In a headset's band, a flat slider carries the cup. This part keeps the slider's upper end from lifting toward the head while it moves 27 mm lengthwise.

Datum: the top face and axis of a post on the band. The post is 4.4 mm square with 0.8 corner radii.

- A 2 x 7 screw (head 3.8 across) enters the post on its axis.
- The slider is 20 wide, with a 4.9 slot that passes the post. Its face crosses the axis 0.7 below the post's top, tilted 9° along the travel and curved to radius 120.
- The slider pushes up with 11 N from the clamp and 4 to 7 N from a detent spring, and with about 30 N in all when the headset is forced open.
- The head pad above leaves 10.5 mm across the band.
- The part may not turn on the post. The slider is greased.

Needed: 400,000 a year.

A 9.5 mm square block laps the slider by about 2.2 mm on each side of its slot and stays inside the pad's opening. I mould it in ABS.

The underside is cut to the slider's own tilt and radius, so the load spreads over the face instead of an edge. That makes the block work one way round only. A square pocket, 0.1 mm larger all round than the post, keys it against turning. But the pocket goes onto the post in any of four ways, and a plain top would look the same in all of them. Turned half round, its thick edge meets the slider 1.5 mm too deep, and the block can't seat. So the top has a mark: a dot 1 mm across and 0.3 deep, 3.4 mm from the axis toward the thin edge, which faces the band's crown. The screw's head leaves it in sight.

The screw clamps a 1.1 mm web onto the post's top. At 30 N the web shears over π x 3.8 x 1.1 = 13 mm², only 2.3 MPa. The head sits in a 1 mm recess and stands 0.65 proud, under the pad.

Pocket, recess and hole share the screw's axis, so the tool opens along it without side cores.

The model, in FreeCAD:

```python
"""Slider guide. The origin is the band's centre: the post's top is at X 13.8, Z 83.4. +Z points into the post, away from the head, and +X up the band."""

from math import cos, radians, sin, tan

import FreeCAD as App
import Part
from FreeCAD import Vector

DRAFT = 2
SCREW_HOLE = 2.3
HEAD_HOLE = 4.1
BOSS_D = 4.4
SLANT = 45
BAND_W = 34
DETENT = 54
SLIDER_IN = 85.2
TRACK_R = 120
GUIDE_X = 13.8
GUIDE_IN = 81.3
GUIDE_SEAT = 82.3
GUIDE_BOSS = 83.4
GUIDE_W = 9.5
DOT_D = 1
DOT_DEPTH = 0.3
DOT_X = 3.4  # from the screw's axis

# the centre that the slider turns about
TRACK = Vector(
    (SLIDER_IN - TRACK_R) * sin(radians(DETENT - SLANT)),
    0,
    (SLIDER_IN - TRACK_R) * cos(radians(DETENT - SLANT)),
)


def rounded_square(width, radius, height, taper):
    """A square with rounded corners, extruded up from the origin. It narrows by the taper angle."""
    inset = height * tan(radians(taper))
    low = width / 2
    high = low - inset
    corner = low - radius  # the axes of the corner cones

    profile = Part.makePolygon([
        Vector(-low, -corner, 0),
        Vector(low, -corner, 0),
        Vector(high, -corner, height),
        Vector(-high, -corner, height),
        Vector(-low, -corner, 0),
    ])
    bar = Part.Face(profile).extrude(Vector(0, 2 * corner, 0))
    cone = Part.makeCone(
        radius, radius - inset, height, Vector(corner, corner, 0), Vector(0, 0, 1), 90
    )

    parts = [bar.rotated(Vector(0, 0, 0), Vector(0, 0, 1), 90)]
    for angle in (0, 90, 180, 270):
        parts.append(cone.rotated(Vector(0, 0, 0), Vector(0, 0, 1), angle))
    return bar.multiFuse(parts).removeSplitter()


def guide_boss(play=0):
    """The square post that passes through detent spring and slider, keys the guide, and stops the slider's way out."""
    post = rounded_square(BOSS_D + 2 * play, 0.8, 6.5, -0.6)
    return post.translated(Vector(GUIDE_X, 0, GUIDE_BOSS))


head_depth = 5
head_hole = Part.makeCone(
    HEAD_HOLE / 2,
    HEAD_HOLE / 2 + head_depth * tan(radians(1)),
    head_depth,
    Vector(GUIDE_X, 0, GUIDE_SEAT),
    Vector(0, 0, -1),
)
screw_hole = Part.makeCylinder(
    SCREW_HOLE / 2, GUIDE_BOSS + 3 - GUIDE_SEAT, Vector(GUIDE_X, 0, GUIDE_SEAT)
)

# marks the thin edge, which faces the band's crown
dot = Part.makeCylinder(DOT_D / 2, DOT_DEPTH, Vector(GUIDE_X + DOT_X, 0, GUIDE_IN))

# the clamp and the detent spring press the slider on this face
track = Part.makeCylinder(
    TRACK_R - 0.02, BAND_W, TRACK - Vector(0, BAND_W / 2, 0), Vector(0, 1, 0)
)

guide = (
    rounded_square(GUIDE_W, 1, 5, DRAFT)
    .translated(Vector(GUIDE_X, 0, GUIDE_IN))
    .common(track)
    .cut(guide_boss(0.1))
    .cut(head_hole)
    .cut(screw_hole)
    .cut(dot)
)

result = guide.removeSplitter()
Part.show(result)
```
